This plate closes one 150 mm face of a small balancing cube and carries a motor-driven wheel. Three are needed a year. Origin: shaft axis, on the plate's inner face.

- Corner blocks: M3 threads at (±65.3, ±65.3), in seats 3 mm deep. Their 3.85 mm lips cover the sides x = ±75. On y = ±75 they run 11 mm from each corner and fade out by 15 mm. The seats' inner corners have a radius of 5.15 mm.
- Form the cube's edges at y = ±75; neighbouring plates form the other two.
- Motor bracket, on the inner face: M3 threads at (±9, 58.5) and (±9, 70.5). Dowels of 2.5 mm stand 1.5 mm proud at (±9, 64.5).
- Shaft bearing: 9 mm outside, 4 mm wide, with a 10.3 × 1 mm flange on the inner side. It must settle in line with two bearings in the motor.
- Keep the 108 mm wheel visible.
- Leave a passage 10 mm wide and 15 mm long, which may have round ends, between the bracket's screws for a later brake.
- Topples bring 0.31 kg of motor and wheel in at 1 m/s.

The plate must locate a bracket precisely yet leave the wheel in view, so it is an open frame milled from 3 mm aluminium 7075. That thickness fills the corner seats and, with the 1 mm flange behind it, sets the bearing flush outside.

Bars 4 mm wide form the two cube edges, and braces of the same width run to a solid centre. A band between radii 46 and 54 mm crosses one window in front of the wheel's rim. It supports a 26 mm wide pad for the bracket. A 10.5 × 16 mm slot through the pad leaves the brake passage.

The bearing seat is 9.3 mm, which leaves 0.15 mm all round for glue, so the shaft decides where the ring sets. The seat is bored in the same set-up that reams the two dowel sockets. These are 2.52 mm wide and 1.7 mm deep, enough for the 1.5 mm of dowel, and stay blind. All screw holes are countersunk to keep the outside flush. Whether the braces survive repeated topples has to be tested.

The model, in build123d:

```python
"""Motor plate. The origin is on the shaft axis at the outer face; the inner face, the brief's datum, is z = 3."""

import math
from build123d import *

EDGE = 150
HALF = EDGE / 2
PLATE_T = 3
BAR_W = 4
BRACE_W = 4
BRACE_START = 0.7
BREAK = 0.3
CORNER = 15
CORNER_LIP = 4
SEAT_R = 5
CORNER_SCREW = 9.7
WINDOW_R = 10
WINDOW_CUT = 122.5
CENTRE_HALF = 10
CENTRE_R = 8
BAND_R_IN = 46
BAND_R_OUT = 54
BAND_BLEND = 4
PAD_W = 26
PAD_BLEND = 3
SLOT_W = 10.5
SLOT_L = 16
M3_CLEAR = 3.4
M3_SINK = 6.3
BEARING_SEAT_D = 9.3  # the bearing finds the shaft's line in this gap before it is glued
SEAT_BREAK = 0.2
BOLT_X = 9
BOLT_ROWS = (58.5, 70.5)
DOWEL_SOCKET_D = 2.52
DOWEL_SOCKET_DEPTH = 1.7
DOWEL_DRILL = 2.4
REAMER_ROOM = 0.5
BRACE_END = (HALF - CORNER_LIP, HALF - CORNER)
BRACE_SLOPE = (BRACE_END[1] - BRACE_START) / BRACE_END[0]
BRACE_RISE = BRACE_START + BRACE_W * math.hypot(1, BRACE_SLOPE)


def polar(radius, angle):
    return radius * math.cos(math.radians(angle)), radius * math.sin(math.radians(angle))


def square(side):
    return [(x * side / 2, y * side / 2) for x, y in ((1, 1), (-1, 1), (-1, -1), (1, -1))]


def near(sketch, *points):
    """The sketch's corners that lie nearest to the points."""
    return [sketch.vertices().sort_by_distance((*point, 0))[0] for point in points]


def both_sides(x, y):
    return (x, y), (-x, y)


def rims(part, diameter):
    """The part's round edges of that diameter."""
    return [edge for edge in part.edges().filter_by(GeomType.CIRCLE) if abs(2 * edge.radius - diameter) < 0.01]


CORNER_HOLES = square(EDGE - 2 * CORNER_SCREW)
BOLT_HOLES = [(x, y) for y in BOLT_ROWS for x in (-BOLT_X, BOLT_X)]
DOWEL_HOLES = both_sides(BOLT_X, sum(BOLT_ROWS) / 2)


def plate_blank(waist=0):
    """An hourglass with a bar along the top and the bottom, and an ear for each corner block."""
    lip, end = BRACE_END
    tip = [(waist, side * (BRACE_START + waist * BRACE_SLOPE)) for side in (1, -1)] if waist else [(-BRACE_START / BRACE_SLOPE, 0)]
    with BuildSketch() as bay:
        Polygon((lip, end), *tip, (lip, -end), align=None)
        fillet(near(bay, *tip), CENTRE_R if waist else WINDOW_R)
    with BuildSketch() as blank:
        RectangleRounded(2 * lip, 2 * lip, SEAT_R)
        Rectangle(2 * (end + CORNER_LIP), EDGE)
        with GridLocations(2 * (end + CORNER_LIP), EDGE, 2, 2):
            Circle(CORNER_LIP, mode=Mode.SUBTRACT)
        with PolarLocations(0, 2):
            add(bay.sketch, mode=Mode.SUBTRACT)
    return blank.sketch


def window(floor=0):
    """The opening between two braces and a bar; floor cuts off its tip at the plate's middle."""
    top = HALF - BAR_W
    side = (WINDOW_CUT - BRACE_RISE) / (1 + BRACE_SLOPE)
    right = [(side, WINDOW_CUT - side), (WINDOW_CUT - top, top)]
    tip = both_sides((floor - BRACE_RISE) / BRACE_SLOPE, floor)[::-1] if floor else [(0, BRACE_RISE)]
    with BuildSketch() as opening:
        Polygon(*tip, *right, *[(-x, y) for x, y in reversed(right)], align=None)
        fillet(opening.vertices(), WINDOW_R)
    return opening.sketch


def motor_plate_profile():
    """A band across the upper window carries the pad for the motor bracket."""
    with BuildSketch() as inner:
        add(window(CENTRE_HALF))
        Circle(BAND_R_IN, mode=Mode.INTERSECT)
        fillet(near(inner, *both_sides(*polar(BAND_R_IN, 45))), BAND_BLEND)
    with BuildSketch() as outer:
        add(window(CENTRE_HALF))
        Circle(BAND_R_OUT, mode=Mode.SUBTRACT)
        Rectangle(PAD_W, EDGE, mode=Mode.SUBTRACT)
        fillet(near(outer, *both_sides(*polar(BAND_R_OUT, 45))), BAND_BLEND)
        fillet(near(outer, *both_sides(PAD_W / 2, BAND_R_OUT), *both_sides(PAD_W / 2, HALF)), PAD_BLEND)
    with BuildSketch() as profile:
        add(plate_blank(CENTRE_HALF))
        add([inner.sketch, outer.sketch], mode=Mode.SUBTRACT)
        add(window(CENTRE_HALF), rotation=180, mode=Mode.SUBTRACT)
        with Locations((0, HALF - BAR_W - SLOT_L / 2)):
            SlotOverall(SLOT_L, SLOT_W, rotation=90, mode=Mode.SUBTRACT)
    return profile.sketch


def from_below(points, z=0):
    """Places for holes that start on a face that looks toward -z."""
    return [Location((x, y, z), (180, 0, 0)) for x, y in points]


with BuildPart() as plate:
    extrude(motor_plate_profile(), amount=PLATE_T)
    chamfer(plate.edges().filter_by(Plane.XY), BREAK)
    with Locations(*from_below(CORNER_HOLES + BOLT_HOLES)):
        CounterSinkHole(M3_CLEAR / 2, M3_SINK / 2, counter_sink_angle=90)
    Hole(BEARING_SEAT_D / 2)
    chamfer(rims(plate, BEARING_SEAT_D), SEAT_BREAK)
    with Locations(*[(x, y, PLATE_T) for x, y in DOWEL_HOLES]):
        CounterSinkHole(DOWEL_SOCKET_D / 2, DOWEL_SOCKET_D / 2 + BREAK, DOWEL_SOCKET_DEPTH, 90)
        Hole(DOWEL_DRILL / 2, DOWEL_SOCKET_DEPTH + REAMER_ROOM)

result = plate.part
```
